Needed: 60 a year of the part that fixes a track drive's gearbox to a robot carriage and lets its pinion be set into the rack.

Datum: the gearbox's output axis and the carriage deck. x runs along the track, y across it.

- Gearbox: foot 140 mm square with M8 threads at ±55, ±55; neck 94 mm in diameter, pointing down through a 104 mm opening in the deck.
- Deck: M12 threads at x ±96, y ±45.
- Adjustment: at least ±3 mm in y. Two M8 push screws press horizontally toward the rack at x ±45, 10 mm above the deck. Their block starts 79 mm from the axis.
- The pinion's middle lies 115 mm below the deck. It gives up to 4 kN along x and 1.5 kN away from the rack.

The gearbox has to slide on the deck and then stay put, so it stands on a flat S235 plate, 236 × 148 × 15 mm.

The M8 screws enter from below, with heads sunk 9 mm so that the plate lies flat; 6 mm of steel remain under them. The thickness also gives the push screws an edge to press on, since they touch between 6 and 14 mm above the deck.

Four slots, 13.5 mm wide with end centres 6 mm apart, give the ±3 mm across the track. The far edge, 74 mm from the axis, still clears the push block when moved 3 mm back.

Four M12 screws at about 35 kN hold 21 kN by friction against the 4.3 kN that the pinion's two forces make together. Their tilt, 460 N·m along the track and 170 N·m across it, adds about 2.2 kN to the most loaded screw. Each screw needs a 24 mm washer: beside the slot its bare head would find only some 40 mm² to bear on, at over 800 MPa.

The outline and slots are laser-cut. The 94 mm seat is bored, because it centres the gearbox.

The part in FreeCAD (millimetres):

```python
"""Drive plate."""

import FreeCAD as App
import Part
from FreeCAD import Vector

CLEAR = {3: 3.4, 4: 4.5, 5: 5.5, 6: 6.6, 8: 9, 10: 11, 12: 13.5, 16: 17.5}  # ISO 273
COUNTERBORE = {3: 6.5, 4: 8, 5: 10, 6: 11, 8: 15, 10: 18, 12: 20, 16: 26}  # DIN 974


def grid(firsts, seconds):
    return tuple((a, b) for a in firsts for b in seconds)


DRIVE_PLATE_L, DRIVE_PLATE_W, DRIVE_PLATE_T, DRIVE_SLOT = 236, 148, 15, 6
GEARBOX_NECK = 94
GEARBOX_HOLES = grid((-55, 55), (-55, 55))  # M8, counterbored from the deck side
GEARBOX_SUNK = 9
DRIVE_CLAMPS = grid((-96, 96), (-45, 45))  # M12


def slot(x, y, z, length, width, height):
    """A slot along y, with length between the centres of its ends."""
    r, h = width / 2, length / 2
    a, b = Vector(x + r, y - h, z), Vector(x + r, y + h, z)
    c, d = Vector(x - r, y + h, z), Vector(x - r, y - h, z)
    wire = Part.Wire([
        Part.LineSegment(a, b).toShape(),
        Part.Arc(b, Vector(x, y + h + r, z), c).toShape(),
        Part.LineSegment(c, d).toShape(),
        Part.Arc(d, Vector(x, y - h - r, z), a).toShape(),
    ])
    return Part.Face(wire).extrude(Vector(0, 0, height))


def make_drive_plate():
    """Its slots let the pinion be set into the rack. The gearbox stands on z = 0; the deck lies at z = -15."""
    bottom = -DRIVE_PLATE_T
    plate = Part.makeBox(DRIVE_PLATE_L, DRIVE_PLATE_W, DRIVE_PLATE_T,
                         Vector(-DRIVE_PLATE_L / 2, -DRIVE_PLATE_W / 2, bottom))
    corners = [e for e in plate.Edges if e.BoundBox.ZLength > DRIVE_PLATE_T / 2]
    plate = plate.makeFillet(5, corners)

    cutters = [Part.makeCylinder(GEARBOX_NECK / 2, DRIVE_PLATE_T, Vector(0, 0, bottom))]
    for x, y in DRIVE_CLAMPS:
        cutters.append(slot(x, y, bottom, DRIVE_SLOT, CLEAR[12], DRIVE_PLATE_T))
    for x, y in GEARBOX_HOLES:
        hole = Part.makeCylinder(CLEAR[8] / 2, DRIVE_PLATE_T, Vector(x, y, bottom))
        head = Part.makeCylinder(COUNTERBORE[8] / 2, GEARBOX_SUNK, Vector(x, y, bottom))
        cutters.append(hole.fuse(head).removeSplitter())
    return plate.cut(cutters).removeSplitter()


result = make_drive_plate()
Part.show(result)
```
